This gear takes the drive from a reduction pinion and hands it to two wheels of a toy-sized rover, one on either side of it.

Datum: z = 0 is a plane 0.8 outside the ribs on the gear case's floor; z points outward along the axis.

- Driving pinion: 9 teeth, module 0.4, shift +0.4, axis 12.6 away, z -1.7 to 1.8.
- Wheel rings: 54 teeth, module 0.8, shift -0.3, axes 26.4 away, z 4.5 to 7.1. At z 7.1 a flange of radius 22.7 begins on each; stay 0.6 short of it.
- Fixed pin: 1.5 shank, from a 2.9 boss ending at z 0.15 to a head at z 6.65.
- Case: radius 11.8 inside, up to z 2.0.

All teeth are 20 degrees. A stalled wheel takes 35 mN m; normal speed is 900 rpm, in dust. We need 400,000 a year, and walls under 0.6 will not fill.

The centre distances settle the teeth: 54 at module 0.4 for the input, and 12 at module 0.8 for the output. Shifts of -0.4 and +0.3 match the mates. Both sets are one PA6 moulding, tough and quiet enough to run dry in dust.

The large wheel is 1.5 wide and 22.1 across its tips, which clears the case by 0.8. The pinion runs on to z 6.5, 0.6 short of the flanges, so 2.0 of it meshes with the rings. At stall a tooth carries 35 / 21.6 = 1.6 N, or about 4 MPa at its root with a form factor of 0.25.

Solid, the pinion would sink and distort its teeth as it cooled. It is cored from behind, leaving 0.6 under the roots and at the outer end. The wheel's web is also 0.6. A central tube carries the 1.65 bore from z 0.3 to 6.5, with 0.15 of play at each end.

The model, in build123d:

```python
"""Output gear."""

import math
from build123d import *

DRAFT = 0.6
SLOPE = math.tan(math.radians(DRAFT))
END_PLAY = 0.15  # at each end of a wheel or gear
UP = (Align.CENTER, Align.CENTER, Align.MIN)
LINK_PINION = (0.8, 12, 0.3, 0.9)
OUTPUT_WHEEL = (0.4, 54, -0.4, 1)
PRESSURE_ANGLE = 20
BACKLASH = 0.2  # in modules, for a pair


def tip_radius(teeth):
    module, count, shift, addendum = teeth
    return module * (count / 2 + shift + addendum)


def polar(radius, angle, centre=(0, 0)):
    return centre[0] + radius * math.cos(math.radians(angle)), centre[1] + radius * math.sin(math.radians(angle))


WHEEL_Y = 47.3
RING_FACE = 2.6
AXLE_PIN = (1.5, 11, 2.8, 0.5, 2.5, 1.1)
RUN_FIT = 0.15  # on the diameter
LINK_END_Y = WHEEL_Y + RING_FACE - 4 * END_PLAY  # clear of the tyre's flange
OUTPUT_Y, OUTPUT_HUB_Y, OUTPUT_FACE = 42.8, 43.1, 1.5
GEAR_WEB, GEAR_RIM, GEAR_HUB_R = 0.6, 0.6, 1.5


def gear_outline(teeth):
    """A spur gear with one tooth on +x; each flank is an arc through three points of the involute."""
    module, count, shift, _ = teeth
    alpha = math.radians(PRESSURE_ANGLE)
    base, root, tip = module * count / 2 * math.cos(alpha), module * (count / 2 + shift - 1.25), tip_radius(teeth)
    start = max(base, root)

    def half(radius):
        roll = math.acos(base / radius)
        thickness = math.pi / 2 + 2 * shift * math.tan(alpha) - BACKLASH / 2
        return math.degrees(thickness / count + math.tan(alpha) - alpha - math.tan(roll) + roll)

    radii, pitch, edges = (start, (start + tip) / 2, tip), 360 / count, []
    for k in range(count):
        rise, fall = ([polar(r, k * pitch + way * half(r)) for r in radii] for way in (-1, 1))
        edges += [Edge.make_three_point_arc(*rise), Edge.make_line(rise[-1], fall[-1]), Edge.make_three_point_arc(*fall[::-1])]
        gap = [(k * pitch + half(start)), (k + 1) * pitch - half(start)]
        corners = [polar(r, a) for r, a in ((start, gap[0]), (root, gap[0]), (root, gap[1]), (start, gap[1]))]
        edges += [Edge.make_line(a, b) for a, b in zip(corners, corners[1:]) if math.dist(a, b) > 1e-6]
    return Face(Wire(edges))


def root_radius(teeth):
    return teeth[0] * (teeth[1] / 2 + teeth[2] - 1.25)


def bore_with_lead_in(diameter, length, lead=0.2):
    """A bore from z = 0 to length, with a lead-in at both ends."""
    r = diameter / 2
    with BuildPart() as bore:
        with BuildSketch(Plane.XZ):
            Polygon((0, 0), (r + lead, 0), (r, lead), (r, length - lead), (r + lead, length), (0, length), align=None)
        revolve(axis=Axis.Z)
    return bore.part


hub, length = OUTPUT_HUB_Y - OUTPUT_Y, LINK_END_Y - OUTPUT_Y
with BuildPart() as gear:
    extrude(gear_outline(OUTPUT_WHEEL), amount=OUTPUT_FACE)
    extrude(Pos(0, 0, OUTPUT_FACE) * gear_outline(LINK_PINION), amount=length - OUTPUT_FACE)
    Cylinder(root_radius(OUTPUT_WHEEL) - GEAR_RIM, OUTPUT_FACE - GEAR_WEB, align=UP, mode=Mode.SUBTRACT)
    cored = length - GEAR_WEB  # the pinion is cored out from behind
    Cone(root_radius(LINK_PINION) - GEAR_RIM, root_radius(LINK_PINION) - GEAR_RIM - cored * SLOPE, cored, align=UP, mode=Mode.SUBTRACT)
    with Locations((0, 0, hub)):
        Cone(GEAR_HUB_R, GEAR_HUB_R + cored * SLOPE, cored - hub, align=UP)
        add(bore_with_lead_in(AXLE_PIN[0] + RUN_FIT, length - hub), mode=Mode.SUBTRACT)

result = gear.part
```
